A wooden blade swings about 106° on a hinge between two wooden lugs. The hinge is closed by an M8 screw with washer and lock nut, tightened to 5 N m. We need a bearing surface between screw and wood, 2 pieces a year.

The lugs are each 12 mm thick and stand 14 mm apart, so they span 38 mm over their outer faces. Their holes are 10.1 mm and the blade's is 10.3 mm. The blade is 9 mm thick and runs between two plastic washers with 10.3 mm holes. Tightening the screw must neither squeeze the lugs nor stop the blade.

In a jam the blade loads the hinge with up to 590 N. There is card dust and no lubrication. The piece is pushed in from one side, through both lugs, the washers and the blade.

The screw needs something solid to clamp, and the wood needs a smooth shaft in place of a thread. One plain steel sleeve does both. It is turned from free-cutting bar, which leaves a clean surface for the blade to run on.

It is 38.2 mm long, 0.2 mm more than the lugs span. Head and washer therefore close on steel, and the lugs stay free. The bore is 8.2 mm for the M8 screw, and the outside 9.97 mm for the 10.1 mm holes.

That leaves a wall of 0.9 mm. At 5 N m the screw pulls about 3.1 kN, which puts some 160 MPa on the narrower end. In a jam the blade's bore sees 590 / (10 × 9) = 6.6 MPa.

One end tapers by 0.2 mm on the radius over 0.8 mm, so it finds its way through five holes in a row.

The model, in FreeCAD:

```python
"""Hinge sleeve."""

import FreeCAD as App
import Part
from FreeCAD import Vector

BOARD = 12  # MDF
SLOT_W = 14
SLEEVE_PLAY, SLEEVE_LEAD = 0.2, (0.8, 0.2)  # the sleeve is this much longer than the lugs span, so the nut never bends them
HINGE_SLEEVE = (8.2, 9.97, SLOT_W + 2 * BOARD + SLEEVE_PLAY)  # covers the screw's thread; lugs and blade bear on it


def sleeve(bore, outside, length):
    """Stands on z = 0, with a lead-in at its top."""
    (lead, taper), r = SLEEVE_LEAD, outside / 2
    points = [(bore / 2, 0), (r, 0), (r, length - lead), (r - taper, length), (bore / 2, length)]
    profile = Part.makePolygon([Vector(x, 0, z) for x, z in points + points[:1]])
    return Part.Face(profile).revolve(Vector(0, 0, 0), Vector(0, 0, 1), 360)


result = sleeve(*HINGE_SLEEVE)
Part.show(result)
```
